Two of these lift a 300 kg underwater vehicle out of the sea, so 24 a year. Heights are from the top of the hull; lengths are from the plate's middle.

The plate stands upright along the hull, whose wall is painted aluminium. Two steel bands round the hull hold it, 222 mm ahead of and behind its middle. Each ends in a pair of lugs, 35 mm wide and 42 mm high, one on either side of the plate. The lugs will be bent to suit its thickness. M6 bolts pass through them at heights of 16 and 32 mm.

A spreader's hook or a 60 mm webbing sling goes through the plate's middle and pulls straight up with 3.4 kN, the sea's jerk included. People also grab it with gloved hands on a wet deck. It lives in salt water.

The plate is a beam, pulled up in the middle and held down at two bands 444 mm apart. Stainless 316 stands the salt water unpainted, where slings would scrape paint off. A flat outline suits laser cutting.

An oval hole of 124 × 64 mm takes a glove, hook or sling. The plate is 6 mm thick and its top stands at 106 mm, which leaves 23 mm over the hole. There the bar bends as a short beam: 3,400 × 124 / 8 = 53 N·m, or 100 MPa. Bending of the whole plate adds about 33 MPa. Together that stays well under the steel's yield of about 200 MPa.

Toward the bands the moment falls, so the outline sweeps down to 44 mm, just over the lugs. At 479 mm long it ends flush with their outer edges. Four 6.6 mm holes take the bolts.

The lower edge stands 2 mm clear of the hull, and the bolts' play in their holes takes less than 1 mm of that. At height 0, bare stainless steel would rest on the hull along all 479 mm. It would rub through the paint, and in salt water the aluminium would then pit. The 17 mm left under the hole bears about 50 MPa.

The outline and the oval hole are rounded to 1 mm along both faces, for hands. For webbing that is not enough: an edge is sharp to a sling if its radius is less than the sling's thickness, about 3 mm or more, and a 6 mm plate can't be rounded beyond 3 mm. So a sling must wear a cut-resistant sleeve where it passes through the hole.

CAD program (CadQuery, mm):

```python
"""Eye plate, drawn lying flat: x runs along the hull from the plate's middle, y is the height from the top of the hull, z the thickness."""

import cadquery as cq

BAND_PITCH = 444
BAND_W = 35
EYE_T, EYE_H, EYE_SHOULDER, EYE_HOLE, EYE_HOLE_Z = 6, 106, 44, (124, 64), 51
EYE_FLANK = ((54, 95), (96, 66), (142, 49), (195, EYE_SHOULDER))
LUG_BOLT_Z = (16, 32)
EYE_EDGE = 1  # for hands; a sling wears a sleeve here
EYE_GAP = 2  # keeps the bare steel off the hull's paint
M6_CLEARANCE = 6.6

EYE_BOLTS = [(way * BAND_PITCH / 2, z) for way in (-1, 1) for z in LUG_BOLT_Z]


def eye_outline():
    half = (BAND_PITCH + BAND_W) / 2
    plate = (
        cq.Workplane("XY")
        .spline([(0, EYE_H), *EYE_FLANK], tangents=[(1, 0), (1, 0)])
        .lineTo(half, EYE_SHOULDER)
        .lineTo(half, EYE_GAP)
        .lineTo(0, EYE_GAP)
        .mirrorY()
    )
    return (
        cq.Sketch()
        .face(plate.val())
        .clean()
        .vertices("<X or >X")
        .fillet(3)
        .reset()
        .push([(0, EYE_HOLE_Z)])
        .ellipse(EYE_HOLE[0] / 2, EYE_HOLE[1] / 2, mode="s")
        .reset()
    )


eye = (
    cq.Workplane("XY")
    .placeSketch(eye_outline())
    .extrude(EYE_T)
    .faces("|Z")
    .edges()
    .fillet(EYE_EDGE)
    .faces(">Z")
    .workplane(origin=(0, 0, 0))
    .pushPoints(EYE_BOLTS)
    .hole(M6_CLEARANCE)
)

result = eye
```
